Please design the floor of a round indoor robot; everything else stands on it. Datum: its centre, x forward, y left, in mm.

The drum wall's inner radius is 197.8 behind, 199 in front. Wheel wells, 135 wide, open outward from y ±153. Castors at x ±143 go in from below: plates 50 square, wheels sweeping a 37 radius.

Screws from below:
- M5: posts (±124, ±124); pivot blocks (58 and 82, ±128.75)
- M4: rear castor's bridge, 54 wide (−127 and −159, ±58); tray posts (±135, ±102)
- M3: wheel wells (±30, ±143); ten wall tabs, 8.1 inside the wall, at 0, ±30 and ±61.5° from front and rear

A 4.2 kg battery stands in the middle. Its strap is screwed down from above, M4 at (±21, ±86.5). The posts bring 490 N in all, and two stop toes land at (178, ±44). We need 1,000 a year.

The job is a flat plate with many accurately placed holes, so it is laser-cut from 4 mm 5052-H32 and needs no tool.

The worst bending is at the rear. Each post brings 490/4 = 123 N, 66 mm outside the bridge's screws. A strip as wide as the bridge, less its two holes, is 45 mm wide and sees 8,100/120 = 67 MPa, against a yield of 193, which leaves room for braking.

The disc is 395 across, which leaves 0.3 mm to the rear wall. Two notches, 135 wide, open to the rim for the wheels, with 3 mm corner radii. The castor holes are 84 across: a castor passes whole from below, and its wheel keeps 5 mm all round.

The strap's screws come from above, and loose nuts under the floor would be out of reach while the robot stands, so those four holes are 5.4 mm seats for clinch nuts. The other holes are plain clearance. The outline and the castor openings, which hands touch, have their edges broken by 0.3 mm on both faces.

The model, in CadQuery:

```python
"""Floor."""

import math
import cadquery as cq

CLEAR = {2: 2.4, 2.5: 2.7, 3: 3.4, 4: 4.5, 5: 5.5}
CLINCH_HOLE = {4: 5.4, 5: 6.4}
SHEET = 2
EDGE_BREAK = 0.3  # the outline, and openings wider than a finger's tip, are broken on both faces
SEAT = 0.1  # a flat strip touches the curved wall with its edges, its middle lies this far in
FLOOR_D = 395
FLOOR_T = 4
WALL_T = 1.2
FRONT_R = 199  # inside of the front shell, which laps over the rear one
REAR_R = FRONT_R - WALL_T
ARCH_W = 135
FOOT_ANGLES = (-61.5, -30, 0, 30, 61.5)  # rim tabs on the floor, from the middle of a shell
TAB_IN = 8
POST = 124
BLOCK_U = 116
BLOCK_L = 33
LINER_W = ARCH_W
LINER_U = BLOCK_U + BLOCK_L + 2
LINER_BOLTS = 60
LINER_BOLT_IN = 8
PIVOT_X = 70
CHEEK_U = 138
BUSH_FLANGE = (15, 1)
PIVOT_PLAY = 0.25
PIVOT_BLOCK, PIVOT_BOLTS, PIVOT_U = (36, 25, 16), 24, CHEEK_U - BUSH_FLANGE[1] - PIVOT_PLAY  # long, high, thick
CASTOR_X = 143
CASTOR_HOLE = 84
BRIDGE_BOLTS = (32, 116)
STRAP_BOLTS = (42, 173)
TRAY_BOLTS = (270, 204)


def polar(angle, radius):
    return (radius * math.cos(math.radians(angle)), radius * math.sin(math.radians(angle)))


def wall_inside(angle):
    return FRONT_R if polar(angle, 1)[0] > 0 else REAR_R


def grid(pitches, at=(0, 0)):
    return [(at[0] + i * pitches[0] / 2, at[1] + k * pitches[1] / 2) for i in (-1, 1) for k in (-1, 1)]


HALVES = (180, 0)  # the middles of the rear and the front shell
FEET = [half + angle for half in HALVES for angle in FOOT_ANGLES]
POSTS = grid((2 * POST, 2 * POST))
BOTH = (1, -1)  # signs, for what lies on both sides of the middle
BRIDGE_HOLES = grid(BRIDGE_BOLTS, (-CASTOR_X, 0))
PIVOT_HOLES = grid((PIVOT_BOLTS, 2 * PIVOT_U - PIVOT_BLOCK[2]), (PIVOT_X, 0))
LINER_HOLES = grid((LINER_BOLTS, 2 * (LINER_U - LINER_BOLT_IN)))
TRAY_POSTS = grid(TRAY_BOLTS)
FOOT_HOLES = [polar(angle, wall_inside(angle) - SEAT - TAB_IN) for angle in FEET]


def drills(diameter, places):
    return cq.Workplane("XY").pushPoints(places).circle(diameter / 2).extrude(FLOOR_T)


# the disc with a notch for each wheel
radius = FLOOR_D / 2
notch_x, notch_y = LINER_W / 2, LINER_U + SHEET
rim_y = math.sqrt(radius**2 - notch_x**2)

floor = (
    cq.Workplane("XY")
    .moveTo(notch_x, notch_y)
    .lineTo(notch_x, rim_y)
    .threePointArc((radius, 0), (notch_x, -rim_y))
    .lineTo(notch_x, -notch_y)
    .lineTo(-notch_x, -notch_y)
    .lineTo(-notch_x, -rim_y)
    .threePointArc((-radius, 0), (-notch_x, rim_y))
    .lineTo(-notch_x, notch_y)
    .close()
    .extrude(FLOOR_T)
    .edges("|Z")
    .fillet(3)
)

# the castor openings are broken together with the outline, the bolt holes stay sharp
floor = floor.cut(drills(CASTOR_HOLE, [(s * CASTOR_X, 0) for s in BOTH]))
floor = floor.faces("|Z").edges().chamfer(EDGE_BREAK)

for diameter, places in (
    (CLEAR[5], POSTS + PIVOT_HOLES),
    (CLEAR[4], BRIDGE_HOLES + TRAY_POSTS),
    (CLEAR[3], FOOT_HOLES + LINER_HOLES),
    (CLINCH_HOLE[4], grid(STRAP_BOLTS)),
):
    floor = floor.cut(drills(diameter, places))

result = floor
```
